Closing the back of a servo motor, this part centres the rear bearing and carries the encoder. From its joint with the housing, positive to the rear, it meets a 122 bore with four M5 screws at 36 and 59 off centre, a 20 × 47 × 14 bearing from −5 to 9 that a plate with three M3 on a 61 circle holds from the front, an encoder seat at 12 with a 41 pilot and three M3 on 61, midway between the others, and a cover at 10 with a 107 bore and four M4 at the mirrored places; three leads pass at the top through a bushing that reaches back to −4.5 and down to 60.5 above the axis. The bearing brings 242 N across and 316 N rearward, both joints must be watertight, and the yearly need is 20,000.

The bearing seat needs stiffness and a stable size, so I choose A356-T6. A gravity die suits the thick hub, which is cast shut and then bored.

A 4.5 mm web with six ribs joins the hub to the rim. The hub leaves 5 mm round the bearing, and its front face lies 0.2 mm behind the bearing's face, so the plate always clamps the ring and not the hub. The rearward load is 316 / 4 = 79 N on each M5 screw.

Both spigots carry a groove 1.15 mm deep, which squeezes a 1.5 mm O-ring by about 22 %. The front spigot has 3.2 mm of register beyond its groove to centre the bracket. A notch 2.5 mm deep in its tip clears the leads and their bushing. The rim is 10 mm thick, cut down to 4 mm under the M5 heads, so that they stay below the cover joint.

The part in CadQuery (millimetres):

```python
"""Rear bracket."""

import math
import cadquery as cq

FRAME = 130
HOUSING_L = 102
BARREL_D = 129
RIDGE = 42  # half the width of each flat side
RIDGE_R, CHANNEL_R, BLEND_R = 3, 5, 1.5
BODY_DRAFT = 0.5
POUR_STOCK = 1.2
RIBS = 6
RIB_T = 3.5
RIB_DRAFT = 3.5
LEAD_IN = 0.5
CORNER_SCREW = (36, 59)  # bracket screws here, cover screws mirrored, each four times round
TAP_DRILL = {2.5: 2.05, 3: 2.5, 4: 3.3, 5: 4.2, 6: 5}
PITCH = {2.5: 0.45, 3: 0.5, 4: 0.7, 5: 0.8, 6: 1}
CLEARANCE = {2.5: 2.9, 3: 3.4, 4: 4.5, 5: 5.5}
HUB_TAP = 7.5
STATOR_D = 122
REAR_BEARING, REAR_BEARING_Z = (20, 47, 14), 97  # 6204
RETAINER_GAP = 0.2
BRACKET_T, LUG_T = 10, 4
NOTCH_R, NOTCH_BACK = 5.5, 5
SPIGOT_L, SPIGOT_WALL, SPIGOT_TIP_WALL, SPIGOT_PLAY = 6.7, 3.5, 2.3, 0.04  # with 3.2 of register beyond the O-ring
COVER_SPIGOT_L = 4.2
LEAD_NOTCH, LEAD_NOTCH_Y, LEAD_NOTCH_DEEP = (22, 10), 59, 2.5  # in the spigot, for the leads and their bushing
GROOVE_W = 2
GROOVE_DEEP = 1.15
GROOVE_AT = 1
WEB_T, HUB_D, HUB_BOSS_D, HUB_SCREW_CIRCLE = 4.5, 57, 9, 61
PAD_D, PAD_Z, SHOULDER_BORE = 72, 12, 41  # seat and pilot of the encoder
RETAINER_ANGLE, CARRIER_ANGLE = 30, 90
COVER_BORE = 107


def lean(depth, degrees):
    return depth * math.tan(math.radians(degrees))


def polar(radius, degrees):
    return radius * math.cos(math.radians(degrees)), radius * math.sin(math.radians(degrees))


def four_round(x, y):
    return [(x, y), (-y, x), (-x, -y), (y, -x)]


BRACKET_SCREWS = four_round(*CORNER_SCREW)
COVER_SCREWS = four_round(-CORNER_SCREW[0], CORNER_SCREW[1])
RETAINER_SCREWS = [polar(HUB_SCREW_CIRCLE / 2, RETAINER_ANGLE + 120 * i) for i in range(3)]
CARRIER_SCREWS = [polar(HUB_SCREW_CIRCLE / 2, CARRIER_ANGLE + 120 * i) for i in range(3)]
REGISTER_AT = GROOVE_AT + GROOVE_W  # where the land of a spigot begins


def half_section(points):
    """A sketch through (radius, z) or (radius, z, corner radius)."""
    face = cq.Sketch().polygon([p[:2] for p in points] + [points[0][:2]])
    for u, v, radius in (p for p in points if len(p) == 3):
        face = face.reset().vertices(cq.selectors.NearestToPointSelector((u, v, 0))).fillet(radius)
    return face.reset()


def turned(points):
    """The half section revolved about Z."""
    return cq.Workplane("XZ").placeSketch(half_section(points)).revolve()


def drilled_depth(thread, depth):
    return round(depth + 1.7 * PITCH[thread], 1)


def tapped_hole(thread, depth):
    """A tapped hole that goes down from z = 0, with the drill's point."""
    core, floor = TAP_DRILL[thread] / 2, drilled_depth(thread, depth)
    return turned([(0, 0), (thread / 2, 0), (thread / 2, -depth), (core, -depth), (core, -floor), (0, -floor - lean(core, 20))])


def body_outline(z):
    """The drafted body's outline at z: a barrel with four flat sides, and bolt channels between them."""
    inset = lean(z + HOUSING_L, BODY_DRAFT)
    flat, ridge, barrel = FRAME / 2 - inset, RIDGE - inset, BARREL_D / 2 - inset
    ridge_r, channel_r = RIDGE_R - inset, CHANNEL_R + inset
    # centre of the channel's fillet, and where it meets the barrel
    cy = ridge + channel_r
    cx = math.sqrt((barrel + channel_r) ** 2 - cy**2)
    bx, by = cx * barrel / (barrel + channel_r), cy * barrel / (barrel + channel_r)
    quarter = [
        (flat, ridge - ridge_r), (flat - ridge_r, ridge), (cx, ridge), (bx, by),
        (by, bx), (ridge, cx), (ridge, flat - ridge_r), (ridge - ridge_r, flat)]
    section = cq.Workplane("XY", origin=(0, 0, z)).moveTo(flat, ridge_r - ridge)
    for turn in range(4):
        p = [four_round(*point)[turn] for point in quarter]
        section = (
            section.lineTo(*p[0])
            .tangentArcPoint(p[1], relative=False)
            .lineTo(*p[2])
            .tangentArcPoint(p[3], relative=False)
            .tangentArcPoint(p[4], relative=False)
            .tangentArcPoint(p[5], relative=False)
            .lineTo(*p[6])
            .tangentArcPoint(p[7], relative=False)
        )
    return section.close().val()


def body_length(start, end):
    """The body from start to end."""
    return cq.Workplane(obj=cq.Solid.makeLoft([body_outline(start), body_outline(end)], True))


def ribs(floor, inner, outer, start):
    """Radial ribs from the wall at z = floor down to z = 0."""
    return (
        cq.Workplane("XY", origin=(0, 0, -0.3))
        .polarArray((inner + outer) / 2, start, 360, RIBS)
        .rect(outer - inner, RIB_T)
        .extrude(floor + 0.3, taper=RIB_DRAFT)
        .rotate((0, 0, 0), (1, 0, 0), 180)
        .translate((0, 0, floor))
    )


def rib_roots(casting):
    """The edges where the flanks of the ribs meet the walls."""
    slope = math.sin(math.radians(RIB_DRAFT))
    flanks = [face for face in casting.faces("%PLANE").vals() if abs(abs(face.normalAt().z) - slope) < 1e-4]
    return [edge for face in flanks for edge in sorted(face.Edges(), key=lambda e: e.Center().z)[1:]]


def bracket_casting():
    outer, inner, rear, seat = STATOR_D / 2 + POUR_STOCK, STATOR_D / 2 - SPIGOT_WALL, COVER_BORE / 2, REAR_BEARING[1] / 2 - POUR_STOCK
    nose, hub_z, web_z = -SPIGOT_L - POUR_STOCK, REAR_BEARING_Z + RETAINER_GAP - HOUSING_L - POUR_STOCK, BRACKET_T - WEB_T
    shoulder_z, face, pad = REAR_BEARING_Z + REAR_BEARING[2] - HOUSING_L - POUR_STOCK, BRACKET_T + POUR_STOCK, PAD_Z + POUR_STOCK
    casting = body_length(-POUR_STOCK, face)
    casting = casting.cut(cq.Workplane("XY").circle(inner + 1).extrude(1.5 * BRACKET_T, both=True))
    # spigots, web and bearing hub, which is cast shut under the sprue
    casting = casting.union(turned([
        (0, shoulder_z), (seat - 0.6, shoulder_z, 1.5), (seat, hub_z), (HUB_D / 2, hub_z), (HUB_D / 2 + 0.6, web_z, 2),
        (inner - 0.6, web_z, 2), (STATOR_D / 2 - SPIGOT_TIP_WALL, nose), (outer, nose), (outer + 0.3, -POUR_STOCK), (inner + 2, -POUR_STOCK), (inner + 2, face),
        (rear + POUR_STOCK + 0.3, face), (rear + POUR_STOCK, face + COVER_SPIGOT_L), (rear - SPIGOT_WALL, face + COVER_SPIGOT_L), (rear - SPIGOT_WALL - 0.5, BRACKET_T, 1.5),
        (PAD_D / 2 + 1, BRACKET_T, 1.5), (PAD_D / 2, pad), (0, pad)]))
    # screw bosses round the hub
    boss_r, boss_l = HUB_BOSS_D / 2 + 0.5, web_z + 0.3 - hub_z
    boss = cq.Workplane(obj=cq.Solid.makeCone(
        boss_r, boss_r - lean(boss_l, 3), boss_l, cq.Vector(HUB_SCREW_CIRCLE / 2, 0, web_z + 0.3), cq.Vector(0, 0, -1)))
    for i in range(6):
        casting = casting.union(boss.rotate((0, 0, 0), (0, 0, 1), RETAINER_ANGLE + 60 * i))
    casting = casting.union(ribs(web_z, HUB_SCREW_CIRCLE / 2, inner + 1, RETAINER_ANGLE))
    casting = casting.newObject(rib_roots(casting)).fillet(BLEND_R)
    # notches for the heads of the bracket screws
    notch = (
        cq.Workplane("XY", origin=(CORNER_SCREW[0] - NOTCH_R - NOTCH_BACK + 15, CORNER_SCREW[1] - NOTCH_R + 10, LUG_T))
        .placeSketch(cq.Sketch().rect(30, 20).vertices().fillet(NOTCH_R).reset())
        .extrude(BRACKET_T, taper=-3)
    )
    for i in range(4):
        casting = casting.cut(notch.rotate((0, 0, 0), (0, 0, 1), 90 * i))
    return casting


def spigot_profile(diameter, length, root, way):
    """(radius, z) of a spigot with its O-ring groove, from the root to the end."""
    r = (diameter - SPIGOT_PLAY) / 2
    steps = [(r, 0), (r, GROOVE_AT), (r - GROOVE_DEEP, GROOVE_AT), (r - GROOVE_DEEP, REGISTER_AT), (r, REGISTER_AT), (r, length - LEAD_IN), (r - LEAD_IN, length)]
    return [(radius, root + way * along) for radius, along in steps]


seat, hub_z = REAR_BEARING[1] / 2, REAR_BEARING_Z + RETAINER_GAP - HOUSING_L
shoulder_z, pilot = REAR_BEARING_Z + REAR_BEARING[2] - HOUSING_L, SHOULDER_BORE / 2
bracket = bracket_casting()
# motor side: joint face, spigot, hub face, bearing bore and the encoder's pilot
bracket = bracket.cut(turned([
    (FRAME, 0), *spigot_profile(STATOR_D, SPIGOT_L, 0, -1), (PAD_D / 2 + 5, -SPIGOT_L), (PAD_D / 2 + 5, hub_z), (seat + LEAD_IN, hub_z), (seat, hub_z + LEAD_IN),
    (seat, shoulder_z, 0.4), (pilot, shoulder_z), (pilot, PAD_Z), (0, PAD_Z), (0, -BRACKET_T), (FRAME, -BRACKET_T)]))
# encoder side: joint face, spigot and pad
bracket = bracket.cut(turned([
    (FRAME, BRACKET_T), *spigot_profile(COVER_BORE, COVER_SPIGOT_L, BRACKET_T, 1), (PAD_D / 2 + 5, BRACKET_T + COVER_SPIGOT_L), (PAD_D / 2 + 5, PAD_Z), (pilot + LEAD_IN, PAD_Z),
    (pilot, PAD_Z - LEAD_IN), (0, PAD_Z - LEAD_IN), (0, 2 * BRACKET_T), (FRAME, 2 * BRACKET_T)]))
bracket = bracket.cut(cq.Workplane("XY", origin=(0, LEAD_NOTCH_Y, -SPIGOT_L)).slot2D(*LEAD_NOTCH).extrude(LEAD_NOTCH_DEEP))
for places, diameter in ((BRACKET_SCREWS, CLEARANCE[5]), (COVER_SCREWS, 4)):
    bracket = bracket.cut(cq.Workplane("XY").pushPoints(places).circle(diameter / 2).extrude(1.5 * BRACKET_T, both=True))
hub_hole = tapped_hole(3, HUB_TAP)
for x, y in CARRIER_SCREWS:
    bracket = bracket.cut(hub_hole.translate((x, y, PAD_Z)))
for x, y in RETAINER_SCREWS:
    bracket = bracket.cut(hub_hole.rotate((0, 0, 0), (1, 0, 0), 180).translate((x, y, hub_z)))

result = bracket
```
